Softens the end stop of a small pneumatic slide.
- It sits in the tip of a steel stop screw: a flat-bottomed pocket 11.8 mm across and 6 mm deep, with a groove 12.4 mm across between 4 and 5.5 mm from the screw's face.
- It is hit squarely by a flat steel pin head, 14 mm across.
- Each blow brings 0.45 J with 589 N of thrust still pushing. The peak should stay near 2.5 kN.
- From first touch the table may travel 1.3 mm at most before the screw's steel rim takes the load, and the rated blow should not reach the rim.
- It must stay in without glue and be replaceable by hand.
- Grease and filtered air around it. Yearly need: 3,000.

Thrust alone does 589 × 0.9 mm = 0.53 J on top of the 0.45 J, so the buffer must absorb about 1 J in less than a millimetre. Soft rubber would go flat. I choose a hard TPU, 60 Shore D, injection moulded.

It is a plug 11 mm across and 7 mm long, standing 1 mm out of the pocket. At 2.5 kN the pressure is 2,500 / 95 = 26 MPa. I expect it to give about 0.9 mm there, to be tested; past 1 mm the pin lands on steel. A squeezed elastomer keeps its volume, so the plug is 0.8 mm smaller than the pocket. Gap and groove leave it 100 mm³ to swell into, and 1 mm of travel displaces 95 mm³.

Three lugs near the inner end, 12.4 mm across, snap into the groove. Their inner sides taper to lead the plug in, and their outer sides are square, so it stays: a greasy pin pulls with 0.1 MPa × 95 mm² = 10 N at most, which is 11 MPa on the 0.9 mm² that hooks behind the pocket's edge. A whole bead would not go in by hand. Squeezing it from 12.4 to 11.8 mm takes about 2 × 200 MPa × 0.6 / 12.4 = 19 MPa on a band 1 mm wide. That is 0.7 kN round the rim. The taper rises 0.7 mm in 1 mm, so with a friction of 0.2 the push is 0.7 × (0.7 + 0.2) / (1 - 0.7 × 0.2) = 0.7 kN, where a thumb gives 0.1 kN. So each lug is only 1 mm long round the rim: by the same sum the three need about 60 N, and the gaps let the trapped air out. The plug beside a short lug stiffens it and may double that, so the plug is stood on a bench and the screw pressed down over it with the palm, which gives 0.2 kN. Side cutters can then bite the millimetre that stands out and lever a worn plug free. The mould parts on the lugs, and the sprue is on the hidden end. That end lies flat on the pocket's floor, where the sprue's stub would hold the plug off its seat, so the stub stays inside a dimple 4 mm across and 0.5 mm deep. If a blow presses the dimple full, the plug gives 6.3 / 95 = 0.07 mm more, which still ends short of 1 mm.

CAD program (FreeCAD, mm):

```python
"""Buffer. Its struck face is on z = 0, and z runs into the screw, whose face is at z = 1."""

import FreeCAD as App
import Part
from FreeCAD import Vector

EDGE, MOUTH = 0.5, 0.3  # width of the lugs at their full diameter; chamfer on the plug's ends
BUFFER_D, BUFFER_PROUD = 11, 1
BUFFER_IN = 6
BEAD_D, BEAD_AT = 12.4, (4, 5.5)  # the buffer's bead lies in a groove, clear of the floor
LUGS, LUG_L = 3, 1  # all that is left of the bead, so that it goes in by hand; length round the rim
DIMPLE_D, DIMPLE_DEEP = 4, 0.5  # room for the sprue's stub

O, Z = Vector(0, 0, 0), Vector(0, 0, 1)
length = BUFFER_IN + BUFFER_PROUD

near, far = (z + BUFFER_PROUD for z in BEAD_AT)
bead = Part.makeCylinder(BEAD_D / 2, EDGE, Vector(0, 0, near))
bead = bead.fuse(Part.makeCone(BEAD_D / 2, BUFFER_D / 2, far - near - EDGE, Vector(0, 0, near + EDGE)))
bead.rotate(O, Z, 180)  # keeps the seam clear of the lugs

# three arms from the axis, which keep only the lugs of the bead
arm = Part.makeBox(BEAD_D, LUG_L, length, Vector(0, -LUG_L / 2, 0))
arms = [arm.rotated(O, Z, i * 360 / LUGS) for i in range(LUGS)]
lugs = bead.common(arms[0].multiFuse(arms[1:]))

plug = Part.makeCylinder(BUFFER_D / 2, length)
plug = plug.makeChamfer(MOUTH, [e for e in plug.Edges if isinstance(e.Curve, Part.Circle)])
plug.rotate(O, Z, 180)

dimple = Part.makeCylinder(DIMPLE_D / 2, DIMPLE_DEEP, Vector(0, 0, length - DIMPLE_DEEP))
buffer = plug.fuse(lugs).removeSplitter().cut(dimple)

result = buffer
Part.show(result)
```
